To hurry a diffusion pump's cooling once its heaters are off, water is sent through a tube on the hot boiler plate, and this fitting connects one end of that tube to the user's hose through the surrounding steel skirt. The skirt is 550 mm outside and 5 mm thick, with a 16.2 mm hole; a 9.53 mm stainless tube arrives radially from within, ends 6 mm in from the skirt's outer surface and bends away so soon that only about 5 mm of it can be held, while the hose outside has a G 3/8 male thread and a flat copper washer. The plate may be at 277 °C when water first enters, so steam passes too, at up to 6 bar; two go on each pump, 120 a year.

Steam, water and heat take turns here, so the socket is stainless steel 304, which does not rust and passes on less of the boiler's heat than mild steel.

It is turned from 25.4 mm hexagon bar. The hexagon lets a spanner hold the socket while the hose is tightened, which keeps the torque off the skirt and the tube. A nose 16 mm in diameter goes through the skirt's hole, and the hexagon's shoulder rests on the outside, where it is welded. The nose is 11 mm long, so it laps the tube by 11 − 6 = 5 mm. Its 9.65 mm bore leaves 0.06 mm all round for silver braze.

Outside the skirt 49 mm remain. The G 3/8 thread is 13 mm deep in a faced end for the washer, and the thinnest wall round it is 4.4 mm. At 6 bar that wall sees 0.6 × 16.7 / (2 × 4.4) = 1.1 MPa.

CAD program (FreeCAD, mm):

```python
"""Quick-cool socket. z = 0 is the nose's inner end, 11 mm inside the skirt's outer surface, and z points outward."""

import math

import FreeCAD as App
import Part
from FreeCAD import Vector

R_OUT = 275
SMALL_SEAT = 9.65
QUICK_X = 264
QUICK_AF = 25.4
QUICK_L = 60
QUICK_NOSE = 16
G_3_8 = (16.66, 1.337, 13)
QUICK_BORE = 15.25


def hexagon(af, t):
    r = af / 2 / math.cos(math.pi / 6)
    points = [Vector(r * math.cos(i * math.pi / 3), r * math.sin(i * math.pi / 3), 0) for i in range(6)]
    return Part.Face(Part.makePolygon(points + points[:1])).extrude(Vector(0, 0, t))


def drilled(d, depth):
    """What a twist drill takes out, downward from z = 0."""
    tip = Part.makeCone(0, d / 2, 0.3 * d, Vector(0, 0, -depth - 0.3 * d))
    return tip.fuse(Part.makeCylinder(d / 2, depth, Vector(0, 0, -depth)))


p = Part.makeCylinder(QUICK_NOSE / 2, QUICK_L)
p = p.fuse(hexagon(QUICK_AF, QUICK_L - R_OUT + QUICK_X).translated(Vector(0, 0, R_OUT - QUICK_X)))
p = p.removeSplitter()
p = p.cut(Part.makeCylinder(SMALL_SEAT / 2, QUICK_L))
p = p.cut(drilled(QUICK_BORE, G_3_8[2] + 5).translated(Vector(0, 0, QUICK_L)))
p = p.cut(Part.makeCylinder(G_3_8[0] / 2, G_3_8[2], Vector(0, 0, QUICK_L - G_3_8[2])))  # G 3/8

result = p.removeSplitter()
Part.show(result)
```
